Cameras and other payloads hang under a drone from this board, which also closes the seats of four rubber leg bushes.

Datum: board centre, x sideways, y fore and aft.
- Leg mounts: at x = ±90, y = ±70 mm. Each has a foot 15 mm long in x and 34 mm wide in y, with M3 threads 13.75 mm to either side of its middle in y.
- The bushes stand 0.6 mm proud of the feet and must be pressed flush.
- Payload: M4 on an 80 mm square, M3 on a 55 mm square. Leads come down from the belly in the middle.
- Load: 330 N down from the payload in a hard landing. When one skid lands first, a bush may press down with 352 N.
- Keep it thin; free height below is precious. Keep it light too.
- 300 a year.

The payload hangs in the middle and the supports are at four corners, so the load wants four spokes. I join them in a hub that holds both hole patterns, and tie their ends with a narrow rim. The rest is cut out, and a 56 mm hole in the hub lets the leads through.

The outline is 195 x 176.5 mm, just enough to cover the mounts' screws.

At a mount, 352 N acts midway between screws 27.5 mm apart. On a strip 15 mm wide and 1.9 mm thick that is 2,420 / 9.0 = 268 MPa. 6061 yields at about 276, so it would have nothing in hand. 7075-T6 has nearly double that, and lets the board stay 1.9 mm thin.

It is a flat part with many holes, so a CNC router drills and cuts it whole from sheet; the windows' 4 mm corners leave room for its cutter. A laser would be quicker, but it melts the edge, which leaves fine cracks in 7075, and beside the mounts the edges carry the full bending stress. The edges are broken and it is anodised.

The model, in OpenSCAD:

```openscad
// Bottom board. Carries the payload, and shuts the four leg mounts on their bushes.

$fn = 96;

CORNERS = [for (sx = [-1, 1], sy = [-1, 1]) [sx, sy]];
M3_CLEAR = 3.4;
M4_CLEAR = 4.5;
MOUNT_X = 90;
MOUNT_Y = 70;
MOUNT_L = 15;
MOUNT_FOOT_W = 6.5;
BUSH_W = 21;
MOUNT_PITCH = BUSH_W + MOUNT_FOOT_W;
BOTTOM_SCREWS = [for (c = CORNERS, side = [-1, 1])
    [c.x * MOUNT_X, c.y * MOUNT_Y + side * MOUNT_PITCH / 2]];
BOTTOM_T = 1.9;
BOTTOM_RIM = 4.5;
BOTTOM_HUB = 38;
BOTTOM_ROOT = 42;
BOTTOM_LAND = 6;
BOTTOM_HOLE_D = 56;
BOTTOM_CORNER = 4;
PAYLOAD_M4 = 80;
PAYLOAD_M3 = 55;

right = MOUNT_X + MOUNT_L / 2;
rear = MOUNT_Y + MOUNT_PITCH / 2 + BOTTOM_RIM;

module round_corners(r) {
    offset(r = r) offset(delta = -r) children();
}

// A pair of opposite windows, each widening from the hub to the rim.
module windows(angle, reach, half) {
    for (a = [angle, angle + 180])
        rotate(a)
            round_corners(BOTTOM_CORNER)
                polygon([
                    [BOTTOM_HUB, -BOTTOM_ROOT / 2],
                    [reach - BOTTOM_RIM, -half],
                    [reach - BOTTOM_RIM, half],
                    [BOTTOM_HUB, BOTTOM_ROOT / 2]
                ]);
}

// A hub, four spokes to the leg mounts, and a rim.
module bottom_board_outline() {
    difference() {
        round_corners(BOTTOM_CORNER)
            square([2 * right, 2 * rear], center = true);
        windows(0, right, MOUNT_Y - MOUNT_PITCH / 2 - BOTTOM_LAND);
        windows(90, rear, MOUNT_X - MOUNT_L / 2 - BOTTOM_CORNER);
        circle(d = BOTTOM_HOLE_D);
        for (c = CORNERS) {
            translate(c * PAYLOAD_M4 / 2) circle(d = M4_CLEAR);
            translate(c * PAYLOAD_M3 / 2) circle(d = M3_CLEAR);
        }
        for (p = BOTTOM_SCREWS)
            translate(p) circle(d = M3_CLEAR);
    }
}

linear_extrude(height = BOTTOM_T) bottom_board_outline();
```
